- Carries the magnet of an angle sensor on the end of a motor's hollow shaft.
- Datum: the shaft's end face, z = 0, with z pointing out of the shaft.
- Shaft: 11 mm bore, 6.2 mm deep, with a 0.3 mm chamfer at its mouth.
- Magnet: a disc of 6 mm diameter and 2.5 mm thickness, magnetised across its diameter.
- Sensor chip: fixed on the axis, with its face at z = 1.6. It needs 0.8 mm of air to the magnet.
- An M15 x 0.5 nut on the shaft's end has to come off over the holder.
- Fixed screw heads begin at z = 1.1, from 7.5 mm off the axis.
- The holder turns with the shaft at up to 660 rpm and carries no outside load.
- Dry air, -10 to 80 °C. Yearly need: 3,000.

The air gap decides the shape. With the chip at z = 1.6, the magnet's face belongs at z = 0.8, so a flange 0.8 mm thick sits on the shaft's end and the magnet lies flush with its outer face. The flange sets the gap without a gauge.

It is 13 mm in diameter: wide enough to rest on the rim of the 11 mm bore, small enough for the M15 nut to pass, and 1 mm inside the screw heads.

The plug behind it is 10.96 mm in diameter and reaches 3.2 mm into the shaft, with 0.04 mm of clearance for adhesive. The magnet's pocket is 6.1 mm wide and 2.5 mm deep, which leaves a 1.5 mm floor.

The material must not divert the magnet's field, so steel is out. Aluminium 6061-T6 also expands with an aluminium shaft. The holder is turned from bar, then held by its plug in a collet to bore the pocket on centre.

CAD program (OpenSCAD, mm):

```openscad
// Magnet holder. Here z = 0 is the flange's outer face, 0.8 mm outside the shaft's end, and z points into the shaft.

$fn = 96;

EDGE = 0.1;
LEAD_IN = 0.3;
SLIP = 0.04;  // comes off a pilot's diameter
TAIL_BORE = 11;
HOLDER_D = TAIL_BORE - SLIP;  // bonded in the shaft; the nut comes off over its flange
HOLDER_H = 4;
HOLDER_FLANGE_D = 13;
HOLDER_FLANGE_T = 0.8;
SENSOR_H = 2.5;
SENSOR_SEAT_D = 6.1;

module holder() {
    rotate_extrude()
        polygon([
            [0, SENSOR_H],
            [SENSOR_SEAT_D / 2, SENSOR_H],
            [SENSOR_SEAT_D / 2, LEAD_IN],
            [SENSOR_SEAT_D / 2 + LEAD_IN, 0],
            [HOLDER_FLANGE_D / 2 - EDGE, 0],
            [HOLDER_FLANGE_D / 2, EDGE],
            [HOLDER_FLANGE_D / 2, HOLDER_FLANGE_T],
            [HOLDER_D / 2, HOLDER_FLANGE_T],
            [HOLDER_D / 2, HOLDER_H - LEAD_IN],
            [HOLDER_D / 2 - LEAD_IN, HOLDER_H],
            [0, HOLDER_H]
        ]);
}

holder();
```
